An underwater vacuum head nearly floats, and two ballast pieces must each add at least 0.3 N of weight under water. Each stands on a 3.8 mm thick plastic floor with a 4.5 mm hole, open to a screwdriver from below; from that hole's centre on the floor, a side wall lies 6.6 mm outboard, a flange 19.5 mm behind, an upright round wall of 51.6 mm radius has its axis 63.5 mm ahead and 32 mm inboard, and a 74 mm cylinder lies overhead, fore and aft, with its axis 39.2 mm up and 32 mm inboard. Chlorinated water reaches every face, and 60,000 are used yearly.

The space is a small corner under a cylinder, so density matters and the metal must not rust. Stainless 316 gives both and needs no coating. Plain steel would need plating, which chips at the thread.

A square bar fills the corner well. At 12 × 12 mm its upper inboard edge clears the cylinder by 0.6 mm. At 36 mm long its front corner clears the round wall by 0.8 mm. The volume is 5.0 cm³, so it weighs 40 g in air and 5.0 × (8.0 − 1.0) × 0.00981 = 0.34 N under water.

An M4 thread runs right through the middle, for a screw from below. A through hole is quicker to tap than a blind one, and makes the piece the same either way up. Bar of this section is bought ready drawn, so the work is one saw cut, one hole and tumbling to take off the burrs.

The model, in FreeCAD:

```python
"""Keel weight."""

import FreeCAD as App
import Part
from FreeCAD import Vector

WEIGHT_W = 12
WEIGHT_L = 36
WEIGHT_THREAD = 4

weight = Part.makeBox(WEIGHT_W, WEIGHT_L, WEIGHT_W, Vector(-WEIGHT_W / 2, -WEIGHT_L / 2, 0))
result = weight.cut(Part.makeCylinder(WEIGHT_THREAD / 2, WEIGHT_W))  # M4

Part.show(result)
```
